- Seals a motor's terminal hood to the flat housing top, and the power lead where it enters. IP65, about 97 °C.
- Datum: the hood's foot, at the middle of its front edge; y runs back, z up.
- Hood foot: 26.6 wide, 25.7 long; front and side walls 1.6, rear wall 4.2. Two 4.6 mm stops at x ±8.2, y 11.4 hold it 1.0 above the housing.
- Lead: Ø7.6, along y, centred at z 5.2.
- The lead enters through a mouth in the front wall, 8.6 wide and open to the foot. Behind it the hood has an arched saddle round the lead, 10.2 wide and 4.2 long, from y 1.3 to 5.5.
- Then, up to y 9.2, two ribs in a row, each with an opening 6.6 wide, bite into the jacket from both sides, and 0.85 deep from above; it needs support from below.
- Terminals stand on the housing between y 16.3 and 21.3.
- One piece is wanted, strung on the lead beforehand; 50,000 a year.

Gasket and lead seal meet at the front wall, where two separate pieces would leave a leak. I mould both as one, in silicone for the heat.

The gasket has the hood's outline and is 1.3 mm thick. In the 1.0 mm gap it is squeezed by 23%, and the hood's stops prevent more. They pass through 4.9 mm holes. An opening behind them lets the terminals up.

The arch round the lead is 10.8 mm wide in a 10.2 mm saddle, so 0.3 mm is pressed in on each side. It is only 3.6 mm long, which leaves 0.6 mm for the rubber to bulge. That does not take all of it: between saddle and jacket the section shrinks from 60.7 to 48.1 mm², so the arch grows to 3.6 × 60.7 / 48.1 = 4.5 mm, and the last 0.3 mm swells into the front wall's mouth, which has room for it round the lead. Its 7.2 mm bore grips the jacket by 0.2 mm a side.

A bed 5.6 mm wide runs on under the lead to y 9.2. It carries the jacket while the hood's ribs bite, and is narrow enough to fit into their openings. A pin on a slide forms the bore.

The part in build123d (millimetres):

```python
"""Hood seal. Gasket and grommet in one; z = 0 is the hood's foot."""

import math
from build123d import *

MOULD_DRAFT = 1
SEAL_T, SEAL_SQUEEZE = 1.3, 0.3
SEAL_GAP = SEAL_T - SEAL_SQUEEZE
HOOD_L = 25.7
HOOD_W = 26.6
HOOD_EDGE = 0.6
HOOD_WALL = 1.6
HOOD_REAR_WALL = 4.2
HOOD_SCREW_X, HOOD_SCREW_Y = 8.2, 11.4
POCKET_W = 5.4
POCKET_WALL = 1.1
POWER_LEAD_D, POWER_LEAD_Z = 7.6, 5.2
MOUTH_W = 8.6
STOP_D = 4.6
GROMMET_W, GROMMET_L, GROMMET_GRIP = 10.8, 3.6, 0.2  # the grip is a side, on the jacket
JAW_T = 1.2
JAW_PITCH = 2.5
BED_W, BED_H = 5.6, 2.6  # the seal's bed under the jacket, where the hood's ribs bite
JAW_Y = HOOD_WALL + GROMMET_L + SEAL_SQUEEZE
JAW_END = JAW_Y + JAW_PITCH + JAW_T


def tan(angle):
    return math.tan(math.radians(angle))


HOOD_SCREWS = [(side * HOOD_SCREW_X, HOOD_SCREW_Y) for side in (-1, 1)]


def discs(places, d):
    with BuildSketch() as face:
        with Locations(*places):
            Circle(d / 2)
    return face.sketch


def arch(width, y0, y1, draft=MOULD_DRAFT):
    """A round-topped block about the power lead, standing on the hood's foot."""
    flare = POWER_LEAD_Z * tan(draft)
    with BuildPart() as block:
        with BuildSketch(Plane.XZ.offset(-y0)):
            with BuildLine():
                Polyline((-width / 2, POWER_LEAD_Z), (-width / 2 - flare, 0), (width / 2 + flare, 0), (width / 2, POWER_LEAD_Z))
                ThreePointArc((width / 2, POWER_LEAD_Z), (0, POWER_LEAD_Z + width / 2 * (1 - tan(draft))), (-width / 2, POWER_LEAD_Z))
            make_face()
        extrude(amount=y0 - y1)
    return block.part


far = HOOD_L - HOOD_REAR_WALL
with BuildPart() as seal:
    with BuildSketch(Plane.XY.offset(-SEAL_GAP)) as plan:
        RectangleRounded(HOOD_W, HOOD_L, HOOD_EDGE, align=(Align.CENTER, Align.MIN))
        with BuildSketch(mode=Mode.SUBTRACT) as opening:
            with Locations((0, far)):
                Rectangle(HOOD_W - 2 * HOOD_WALL - 0.6, far - HOOD_SCREW_Y - POCKET_W / 2 - POCKET_WALL, align=(Align.CENTER, Align.MAX))
                Rectangle(MOUTH_W, far - JAW_END - 0.3, align=(Align.CENTER, Align.MAX))
            fillet(opening.vertices(), HOOD_EDGE)
        add(discs(HOOD_SCREWS, STOP_D + 0.3), mode=Mode.SUBTRACT)
    extrude(amount=SEAL_T)
    add(arch(GROMMET_W, HOOD_WALL, HOOD_WALL + GROMMET_L))
    with Locations((0, HOOD_WALL, 0)):
        Box(BED_W, JAW_END - HOOD_WALL, BED_H, align=(Align.CENTER, Align.MIN, Align.MIN))
    with BuildSketch(Plane.XZ):
        with Locations((0, POWER_LEAD_Z)):
            Circle(POWER_LEAD_D / 2 - GROMMET_GRIP)
    extrude(amount=-HOOD_L, mode=Mode.SUBTRACT)

result = seal.part
```
